A plate on the side of a prosthetic thumb's tip carries half of its joint. A wire hooked into the plate bends the tip. Datum: joint's axis, x to the thumb's end, z to the gripping side, y from the mid-plane.

- Lies against the tip's flat at y = 7.8, where two 1.7 mm screws with 3.2 mm heads enter at (13.8, -1.6) and (18.3, -1.6).
- Ball bearing 3 x 7 x 2 mm on the axis, from y = 7.8 to 9.8. Its M2 screw, with a 4 mm head, is tightened from outside after the plate is on.
- Spring wire, 1.2 mm, runs at y = 8.1 back toward the thumb's root. Its hook points outward at (2.8, 7.3), ends at y = 10.8, and pulls with up to 40 N.
- The tip moves from 13° bent back to 51° bent forward, and to 17° bent back whenever the thumb's drive is zeroed on its stop; the wire must stay free throughout.
- Room outward to y = 12.
- 25 a year, dry indoor use.

Bearing and hook need their seats in one small plate, with a recess for a moving wire between them. That suits a resin print, made inner face down. It is 3 mm thick.

The bearing is bonded into a 7.2 mm pocket, 2 mm deep. Behind it a 6.2 mm hole leaves a lip that keeps the bearing in, and lets the screw's head through.

The wire lies in a recess 1.4 mm deep, which fans out toward the root for the swing from 17° back to 51° forward. A ring of full thickness stays round the bearing. The 17° back on the stop sets the size of both: with the recess's corner at (-12, -1) and a ring 8.7 mm outside, which do for 13°, the wire would run 0.5 mm into the recess's lower edge and 0.2 mm into the ring. So the corner is at (-12, -2.5), and the ring is 8 mm outside, which leaves it a 0.4 mm wall. On the stop the wire then clears the edge by 0.4 mm and the ring by nearly 0.2 mm. At the hook 1.6 mm of plate remains: 40 N / (1.2 x 1.6 mm) = 21 MPa on the hole's edge, with about 1.6 mm of resin beyond it. The hole is 1.4 mm, so the hook can turn.

The outline follows these points: round at the joint, a hump over the hook, and a narrow tail for the two screws. Their heads are sunk 1.4 mm.

The part in CadQuery (millimetres):

```python
"""Tip cheek."""

import math
import cadquery as cq

CHEEK_SINK = 1.4
CHEEK_IN = 7.8
CHEEK_OUT = 10.8
TIP_CHEEK_SCREWS = [(13.8, -1.6), (18.3, -1.6)]
WIRE_D = 1.2
WIRE_TIP = (2.8, 7.3)
BEARING_D = 7
BEARING_W = 2
GLUE_GAP = 0.2


def face(y):
    return cq.Workplane("XZ", origin=(0, y, 0))


def belt(plane, circles):
    """The outline that a string takes round circles (x, y, radius), listed anticlockwise; a negative radius is a hollow."""
    touch = []
    for (x, y, r), (u, v, s) in zip(circles, circles[1:] + circles[:1]):
        way = complex(u - x, v - y)
        turn = math.acos((r - s) / abs(way))
        out = way / abs(way) * complex(math.cos(turn), -math.sin(turn))
        touch.append((complex(x, y) + r * out, complex(u, v) + s * out))
    xy = lambda p: (p.real, p.imag)
    outline = plane.moveTo(*xy(touch[0][0]))
    for (_, b), (c, _) in zip(touch, touch[1:] + touch[:1]):
        outline = outline.lineTo(*xy(b)).tangentArcPoint(xy(c), relative=False)
    return outline.close()


def thumb_cheek(outline, pivot, screws, hook, wire_room):
    """A cheek carries a bearing and one hook of a wire, which runs in a recess on its inside."""
    cheek = outline.extrude(-(CHEEK_OUT - CHEEK_IN)).faces(">Y").edges().fillet(1)
    # the wire passes close to this ring on the drive's stop
    ring = face(CHEEK_IN).moveTo(*pivot).circle(BEARING_D / 2 + 0.5).extrude(-1.4)
    recess = (
        face(CHEEK_IN).polyline(wire_room).close().extrude(-1.4)
        .cut(ring)
        .union(face(CHEEK_IN).moveTo(*hook).circle(2.2).extrude(-1.4))
    )
    bearing = face(CHEEK_IN).moveTo(*pivot).circle((BEARING_D + GLUE_GAP) / 2).extrude(-BEARING_W)
    sinks = face(CHEEK_OUT).pushPoints(screws).circle(1.7).extrude(CHEEK_SINK)
    return (
        cheek.cut(recess)
        .cut(bearing)
        .cut(sinks)
        .pushPoints([pivot]).hole(BEARING_D - 0.8)
        .pushPoints([hook]).hole(WIRE_D + 0.2)
        .pushPoints(screws).hole(1.9)
    )


def tip_cheek():
    outline = belt(face(CHEEK_IN), [(-0.5, -0.3, 6.6), (19, -1.6, 4.6), (11.5, 8, -3.5), (1.5, 5.2, 4.8)])
    return thumb_cheek(outline, (0, 0), TIP_CHEEK_SCREWS, WIRE_TIP, [(WIRE_TIP[0] + 1, WIRE_TIP[1] - 1.5), (4, 13), (-12, 14), (-12, -2.5)])


result = tip_cheek()
```
